This is the cover over a gripper's cam chamber, at the end that faces the work. Chips and coolant mist reach it; it carries no load. 3,000 a year.

Heights count inward from the gripper's jaw face. The cover lies in a round seat, 33 mm across and 1.6 mm deep, and must not stand out of it. Three M2 countersunk screws, with 3.8 mm heads, hold it on a 25 mm circle, midway between the jaws.

Three jaws at 120° slide across it. Their 8 mm wide tips pass through its plane outside radius 12.5; further in, their undersides are at 2 mm or more. A cam comes down behind it. Three 6 mm wide feet, reaching radius 12.5 in line with the jaws, stop at 0.3 mm. Between them the cam is hollow inside radius 7.5, up to a height of 2.1 mm.

Jaws and cam feet both need the same three openings, so I cut three notches, open at the rim. They are 8.8 mm wide, which leaves 0.4 mm beside each jaw tip and 1.4 mm beside each foot. They start 6.5 mm from the centre, so the solid middle fits inside the cam's hollow, 1 mm clear along each jaw's line.

The sheet is 1.52 mm thick. In a 1.6 mm seat it lies just below the face, and the jaws pass over it with at least 0.4 mm of air. The disc is 32.5 mm across, 0.25 mm clear of its seat all round, so the screws set its place.

Stainless 304 stands coolant without a coat. The outline is laser-cut, with corners rounded to 0.8 mm. The 2.4 mm holes are drilled and countersunk to 4.4 mm, which sinks the screw heads. Tumbling takes off the burrs.

The part in CadQuery (millimetres):

```python
"""End plate. Covers the cam chamber; its notches clear the jaws

z runs inward from the plate's outer face, which lies 0.08 mm inside the gripper's jaw face.
"""

import cadquery as cq

JAWS = 3
BETWEEN_JAWS = 180 / JAWS
PLATE_D, PLATE_T = 32.5, 1.52
NOTCH_W, NOTCH_END, NOTCH_R = 8.8, 6.5, 0.8
SCREW_PCD, SCREW_HOLE_D, SCREW_SINK_D = 25, 2.4, 4.4  # ISO 15065 countersink


plate = (
    cq.Workplane("XY")
    .circle(PLATE_D / 2)
    .extrude(PLATE_T)
    .polarArray(NOTCH_END + PLATE_D / 2, 0, 360, JAWS)
    .rect(PLATE_D, NOTCH_W)
    .cutBlind(PLATE_T)
    .edges("|Z")
    .fillet(NOTCH_R)
)

result = (
    plate.faces("<Z")
    .workplane(origin=(0, 0, 0))
    .polarArray(SCREW_PCD / 2, BETWEEN_JAWS, 360, JAWS)
    .cskHole(SCREW_HOLE_D, SCREW_SINK_D, 90)
)
```
